In a servo motor the front bearing's outer ring, 52 mm across, must be held in its seat from the front. The ring's face stands 0.15 mm proud of the floor round it. That floor is a recess 75 mm across with four M4 threads on a 63 mm circle, and it is reached through a 78 mm bore. The shaft seal begins 2.5 mm ahead of the ring's face, with a hollow back that clears the screw heads. The inner ring, 33.6 mm across, turns at 3,000 rpm and carries a circlip on its front face. A spring pushes the shaft forward with 45 N. 20,000 a year, in a closed space behind the seal, which keeps the oil in front of it.

A flat ring is enough. It touches the bearing before it reaches the floor, because the outer ring stands 0.15 proud, so the four screws clamp the bearing first. At 800 N or less in all, which four M4 screws far exceed when tight, the ring bends until its rim rests on the floor too. From there the casting shares the load, and the bearing is still held with hundreds of newtons against the spring's 45.

The outside is 74, which passes the 78 bore and drops into the 75 recess with 0.5 to spare all round. The bore is 46: it covers the outer ring's face by 3 and stays over 6 clear of the turning inner ring. With a thickness of 2 it ends 0.5 short of the seal.

The holes are 4.5, plain clearance for M4, and 3.25 of metal remains outside them. S355 sheet is pierced and blanked in one die, tumbled to take off the burr, which could otherwise hold the ring off the bearing, and zinc plated.

The part in build123d (millimetres):

```python
"""Bearing retainer. Clamps the front bearing's outer ring."""

from build123d import *

TIE_ANGLE = 22.5
METRIC = {2.5: (0.45, 2.05, 2.9), 3: (0.5, 2.5, 3.4), 4: (0.7, 3.3, 4.5), 5: (0.8, 4.2, 5.5), 8: (1.25, 6.8, 9)}
FRONT_SHOULDER_D = 46
RETAINER_D = 74
RETAINER_T = 2
RETAINER_PCD = 63
RETAINER_M = 4

with BuildPart() as retainer:
    with BuildSketch():
        Circle(RETAINER_D / 2)
        Circle(FRONT_SHOULDER_D / 2, mode=Mode.SUBTRACT)
        with PolarLocations(RETAINER_PCD / 2, 4, TIE_ANGLE):
            Circle(METRIC[RETAINER_M][2] / 2, mode=Mode.SUBTRACT)
    extrude(amount=RETAINER_T)

result = retainer.part
```
